The front body of a pipe crawler carries its electronics and hangs on a hinge pin 10.75 mm above the pipe's floor, which has 1 mm steps; all positions here are from that pin. It turns 10 degrees each way on a 2.96 mm sleeve in a fork with a 3.4 mm gap, and is stopped by a pocket 8 mm high that runs from 5 to 8.2 mm behind the pin. It must hold two flanged 3 x 6 x 2.5 mm bearings 72 mm ahead at pin height, inner faces 12.2 mm apart; a main board, 41 x 19.4 mm without its tongue and side tab, 17.6 to 58.6 mm ahead and 3.05 mm below, with pins 0.8 mm long underneath; a 6.5 mm square camera with a 1.2 mm lamp board before it, 81.4 mm ahead; and a nose piece on two 1.6 mm screws 77.6 mm ahead, 5.4 mm off centre. A finger may lift the nose with 10 N, 91 mm ahead; we need 10 a year.

The finger's 10 N at 91 mm puts 0.91 N m on the hinge, and that decides the rear half. The tongue is 3 mm wide and 8 mm high with a 2.9 mm eye: 910 / 30.5 mm³ = 30 MPa, against about 48 MPa for printed PA12. Behind the pin it tapers, so that its flanks lie flat on the pocket's roof or floor at 10 degrees.

A spine 12 mm wide and 4.9 mm deep joins tongue and board pan, at about 20 MPa, with its inside corners rounded. The pan is solid for 4.4 mm under most of the board, down to a keel that clears the floor by 3.3 mm. Slots 1.3 mm deep let the board's pins in.

Powder printing makes the pan, axle box and camera pocket in one piece without a tool. Bearing seats and eye are then reamed in one jig, which keeps axle and hinge parallel; the eye is 0.06 mm under the sleeve's size, for a press fit.

CAD program (CadQuery, mm):

```python
"""Front carrier. Camera and axle box, board pan, and the bulkhead with the coupling's tongue.

The nose points to -x and z = 0 is the pipe's floor. The hinge pin, the brief's datum, lies along y at x = -15, z = 10.75.
"""

import math
import cadquery as cq

AXLE_Z = 10.75
FRONT_X = -87
HINGE_X = -15
PITCH_RANGE = 10  # each way
BELLY_Z, WALL, BOX_W = 4.5, 1.2, 16
FLOOR_Z = BELLY_Z + WALL
FIT, LEAD_IN, PIN_LEAD_IN, EDGE = 0.15, 0.3, 0.2, 0.8  # play a side between nesting pieces; chamfer at a mouth, and at a pin's; chamfer on a box's belly
M16 = 1.6
PILOT_D = 1.3
BOSS_D = 3.8
AXLE_D = 3
AXLE_BEARING = dict(bore=AXLE_D, inner_d=4.1, race_d=5.1, outer_d=6, width=2.5)  # MF63ZZ
FLANGE_T = 0.6
AXLE_SEAT_D = 5.96
BEARING_Y = BOX_W / 2 + FLANGE_T - AXLE_BEARING["width"]  # the bearings' inner faces, and the room between the box walls
ARM_T = 3
DECK_Z = 16.8
ARM_Z = DECK_Z - ARM_T
TONGUE_W, TONGUE_H, TONGUE_BLEND = 3, 8, 1
TONGUE_REACH = 7.2
TONGUE_BORE = 2.9
FRONT_BOX_X, FRONT_BOX_Z, CHIN_X, BOX_SLOPE_X = -96.4, 15, -98.6, (-82, -77)
AXLE_ROOM_X = -90.6
PAN_X, PAN_W, PAN_Z, PAN_R, PAN_CHAMFER, PAN_CUTAWAY_X = (-75.5, -31), 22.4, 9.6, 3.4, 2.4, (-68.5, -37.5)
BULKHEAD_X, BULKHEAD_W, BULKHEAD_Z, BULKHEAD_R = (-20.5, -19), 12, 18, 2.5
SPINE_Z, SPINE_BLEND, BULKHEAD_BLEND, HEEL = 8.2, 2.4, 3, (4, 2.4)
KEEL_Z, KEEL_X, KEEL_CHAMFER = 3.3, (-72, -65), 2.6  # the pan is solid from here up to the main board
PIN_POCKET_W, PIN_POCKET_DEPTH = 1.6, 1.3
CLEAT_X, CLEAT_W, CLEAT_Z, CLEAT_T = -24.4, 7, 13.3, 1
NOSE_SCREW_X = -92.6
NOSE_SCREW_Y = 5.4
NOSE_SCREW_L = 8
CAMERA_W = 6.5
CAMERA_L = 3.2
CAMERA_Z = 10.25
LAMP_T = 1.2
LAMP_Z = (6, 21.7)
LAMP_W = 11.2
LAMP_FOOT_W = 13.2
MAIN_Z = 7.7
MAIN_TONGUE = (-84.6, 10.8)
MAIN_SCREWS, STACK_SCREW = [(-70.6, 6.8), (-35.2, -3.4)], (-63.6, -8.9)
REGULATOR_AT = (-42.6, 3.6)
REGULATOR_PITCH = 2.54
REGULATOR_ROW = 1.8
SWITCH_AT = (-35.6, 4)
SWITCH_PITCH = 2
PLUG_Y = -9.3
MOTOR_PLUG = dict(ways=6, pitch=1.5, length=10.5, width=4.5, height=6, proud=2)
POWER_PLUG = dict(ways=4, pitch=2, length=9.9, width=4.5, height=6, proud=2)  # JST PH
MOTOR_PLUG_X, POWER_PLUG_X = -54.8, -44.2


def row(count, pitch, middle=0):
    return [middle + (k - (count - 1) / 2) * pitch for k in range(count)]


def plug_pins(plug, x):
    return [(u, PLUG_Y) for u in row(plug["ways"], plug["pitch"], x)]


PLUG_PINS = plug_pins(MOTOR_PLUG, MOTOR_PLUG_X) + plug_pins(POWER_PLUG, POWER_PLUG_X)
REGULATOR_PINS = [(REGULATOR_AT[0] + REGULATOR_ROW, y) for y in row(3, REGULATOR_PITCH, REGULATOR_AT[1])]
SWITCH_PINS = [(SWITCH_AT[0], y) for y in row(3, SWITCH_PITCH, SWITCH_AT[1])]


def both(size):
    return -size / 2, size / 2


def block(x, y, z):
    """A box between three pairs of limits."""
    return cq.Workplane("XY", origin=(x[0], y[0], z[0])).box(x[1] - x[0], y[1] - y[0], z[1] - z[0], centered=False)


def post(at, d, length, way=(0, 0, 1)):
    """A cylinder that starts at a point and runs one way."""
    return cq.Workplane(obj=cq.Solid.makeCylinder(d / 2, length, cq.Vector(*at), cq.Vector(*way)))


def bore(at, d, depth, way, lead_in):
    """A hole from its mouth inward, with a chamfer at the mouth."""
    mouth = cq.Solid.makeCone(d / 2 + lead_in, d / 2, lead_in, cq.Vector(*at), cq.Vector(*way))
    return post(at, d, depth, way).union(cq.Workplane(obj=mouth))


def pilot(at, depth):
    """The hole for a thread-forming screw."""
    return bore(at, PILOT_D, depth, (0, 0, -1), (M16 - PILOT_D) / 2 + 0.05)


def outline(workplane, points):
    return workplane.polyline(points).close()


def mirrored(points):
    """A whole outline from its half on the +y side."""
    return points + [(x, -y) for x, y in reversed(points)]


def trough(x, width, z, bevel):
    """A body between two limits in x whose lower edges are bevelled."""
    half = [(width / 2 - bevel, z[0]), (width / 2, z[0] + bevel), (width / 2, z[1])]
    section = outline(cq.Workplane("YZ", origin=(x[0], 0, 0)), half + [(-y, h) for y, h in reversed(half)])
    return section.extrude(x[1] - x[0])


def tub(x, width, z, radius, bevel):
    """A body with round upright corners and bevelled lower edges."""
    return block(x, both(width), z).edges("|Z").fillet(radius).intersect(trough(x, width, z, bevel))


def blend(workplane, corner, radius, toward):
    """The section that fills an inside corner; toward gives the signs of the open side."""
    (u, v), (du, dv) = corner, (t * radius for t in toward)
    k = 1 - math.sqrt(0.5)
    return (
        workplane.moveTo(u, v)
        .lineTo(u + du, v)
        .threePointArc((u + k * du, v + k * dv), (u, v + dv))
        .close()
    )


def inner_bevel(bevel):
    return bevel - WALL * (2 - math.sqrt(2))


def keel():
    slab = trough((KEEL_X[0], PAN_X[1]), PAN_W, (KEEL_Z, FLOOR_Z + WALL), KEEL_CHAMFER)
    ramp = [(KEEL_X[0], KEEL_Z), (KEEL_X[1], KEEL_Z), (KEEL_X[0], FLOOR_Z + WALL)]
    return slab.cut(outline(cq.Workplane("XZ"), ramp).extrude(PAN_W, both=True))


inside_x, inside_w = (PAN_X[0] + WALL, PAN_X[1] - WALL), PAN_W - 2 * WALL
slope = [(BOX_SLOPE_X[0], FRONT_BOX_Z), (BOX_SLOPE_X[1], PAN_Z), (inside_x[0], PAN_Z), (inside_x[0], FRONT_BOX_Z)]
carrier = (
    tub((CHIN_X, inside_x[0]), BOX_W, (BELLY_Z, FRONT_BOX_Z), EDGE, EDGE)
    .cut(outline(cq.Workplane("XZ"), slope).extrude(BOX_W, both=True))
    .union(tub(PAN_X, PAN_W, (BELLY_Z, PAN_Z), PAN_R, PAN_CHAMFER))
    .union(trough((PAN_X[1] - PAN_R, PAN_X[1]), PAN_W, (BELLY_Z, PAN_Z), PAN_CHAMFER))
    .cut(tub(inside_x, inside_w, (FLOOR_Z, PAN_Z), PAN_R - WALL, inner_bevel(PAN_CHAMFER)))
    .cut(block(PAN_CUTAWAY_X, both(PAN_W), (MAIN_Z, PAN_Z)))
    .cut(block((AXLE_ROOM_X, inside_x[0] + PAN_R), both(2 * BEARING_Y), (FLOOR_Z, FRONT_BOX_Z)))
)
for side in (-1, 1):
    carrier = carrier.cut(bore((FRONT_X, side * BOX_W / 2, AXLE_Z), AXLE_SEAT_D, BOX_W / 2 - BEARING_Y, (0, -side, 0), LEAD_IN))

# Solid floor under the main board, and the keel, which ramps down from the belly
carrier = (
    carrier.union(block((MAIN_TONGUE[0] + 0.6, inside_x[0]), both(2 * BEARING_Y), (FLOOR_Z, MAIN_Z)))
    .union(tub(inside_x, inside_w, (FLOOR_Z, MAIN_Z), PAN_R - WALL, inner_bevel(PAN_CHAMFER)))
    .union(keel())
)

# Spine with its blends, bulkhead, wire cleat and tongue
carrier = carrier.union(trough((PAN_X[1], BULKHEAD_X[1]), BULKHEAD_W, (KEEL_Z, SPINE_Z), BELLY_Z - KEEL_Z))
for side in (-1, 1):
    corner = (PAN_X[1], side * BULKHEAD_W / 2)
    carrier = carrier.union(
        blend(cq.Workplane("XY", origin=(0, 0, BELLY_Z)), corner, SPINE_BLEND, (1, side)).extrude(SPINE_Z - BELLY_Z)
    )
wall = block(BULKHEAD_X, both(BULKHEAD_W), (BELLY_Z, BULKHEAD_Z)).edges("|X and >Z").fillet(BULKHEAD_R)
heel = [(BULKHEAD_X[1] - HEEL[0], KEEL_Z), (BULKHEAD_X[1], KEEL_Z), (BULKHEAD_X[1], KEEL_Z + HEEL[1])]
carrier = (
    carrier.union(blend(cq.Workplane("XZ"), (PAN_X[1], SPINE_Z), PAN_Z - SPINE_Z, (1, 1)).extrude(BULKHEAD_W / 2, both=True))
    .union(blend(cq.Workplane("XZ"), (BULKHEAD_X[0], SPINE_Z), BULKHEAD_BLEND, (-1, 1)).extrude(BULKHEAD_W / 2, both=True))
    .union(wall)
    .cut(outline(cq.Workplane("XZ"), heel).extrude(BULKHEAD_W, both=True))
    .union(block((CLEAT_X, CLEAT_X + CLEAT_T), both(CLEAT_W), (SPINE_Z, CLEAT_Z)))
    .union(block((CLEAT_X, BULKHEAD_X[0]), both(TONGUE_W), (SPINE_Z, CLEAT_Z - 0.5)))
)

# The tongue tapers behind the pin: at the ends of the range its flanks lie flat on the roof or the floor of the drive block's pocket
swing = math.radians(PITCH_RANGE)
stop = [
    (HINGE_X + TONGUE_H / 2 * math.tan(swing / 2), TONGUE_H / 2),
    (HINGE_X + TONGUE_REACH, (TONGUE_H / 2 - TONGUE_REACH * math.sin(swing)) / math.cos(swing)),
]
tongue = [(x, AXLE_Z + z) for x, z in mirrored([(BULKHEAD_X[1], TONGUE_H / 2), *stop])]
carrier = carrier.union(outline(cq.Workplane("XZ"), tongue).extrude(TONGUE_W / 2, both=True))
for side in (-1, 1):
    corner = (BULKHEAD_X[1], AXLE_Z + side * TONGUE_H / 2)
    tip = [
        (stop[1][0] - 2 * LEAD_IN, side * TONGUE_W / 2),
        (stop[1][0], side * TONGUE_W / 2),
        (stop[1][0], side * (TONGUE_W / 2 - LEAD_IN)),
    ]
    carrier = (
        carrier.union(blend(cq.Workplane("XZ"), corner, TONGUE_BLEND, (1, side)).extrude(TONGUE_W / 2, both=True))
        .cut(outline(cq.Workplane("XY", origin=(0, 0, AXLE_Z)), tip).extrude(TONGUE_H / 2, both=True))
        .cut(bore((HINGE_X, side * TONGUE_W / 2, AXLE_Z), TONGUE_BORE, TONGUE_W / 2, (0, -side, 0), PIN_LEAD_IN))
    )

# The nose's seat, the chin with the lamp board's groove, and the camera's pocket
carrier = (
    carrier.cut(block((CHIN_X, AXLE_ROOM_X), both(BOX_W), (ARM_Z, FRONT_BOX_Z)))
    .cut(block((FRONT_BOX_X - LAMP_T - FIT, FRONT_BOX_X), both(LAMP_FOOT_W + 2 * FIT), (LAMP_Z[0], FRONT_BOX_Z)))
    .cut(block((CHIN_X, FRONT_BOX_X), both(LAMP_W + 0.6), (LAMP_Z[0] + 1, FRONT_BOX_Z)))
    .cut(block((FRONT_BOX_X, FRONT_BOX_X + CAMERA_L + FIT), both(CAMERA_W + 2 * FIT), (CAMERA_Z - CAMERA_W / 2, FRONT_BOX_Z)))
    .cut(block((FRONT_BOX_X, AXLE_ROOM_X), both(CAMERA_W + 2 * FIT), (CAMERA_Z + CAMERA_W / 2 - 0.5, FRONT_BOX_Z)))
)
for y in both(2 * NOSE_SCREW_Y):
    carrier = carrier.cut(pilot((NOSE_SCREW_X, y, ARM_Z), NOSE_SCREW_L - ARM_T + 0.8))

# Pockets for the main board's pins, and its screws' holes
for pins, angle in ((PLUG_PINS, 0), (REGULATOR_PINS, 90), (SWITCH_PINS, 90)):
    middle = tuple((a + b) / 2 for a, b in zip(pins[0], pins[-1]))
    pocket = (
        cq.Workplane("XY", origin=(*middle, MAIN_Z))
        .slot2D(math.dist(pins[0], pins[-1]) + PIN_POCKET_W, PIN_POCKET_W, angle)
        .extrude(-PIN_POCKET_DEPTH)
    )
    carrier = carrier.cut(pocket)
carrier = carrier.union(post((*STACK_SCREW, KEEL_Z), BOSS_D, MAIN_Z - KEEL_Z))
for x, y in (*MAIN_SCREWS, STACK_SCREW):
    carrier = carrier.cut(pilot((x, y, MAIN_Z), MAIN_Z - KEEL_Z))

result = carrier
```
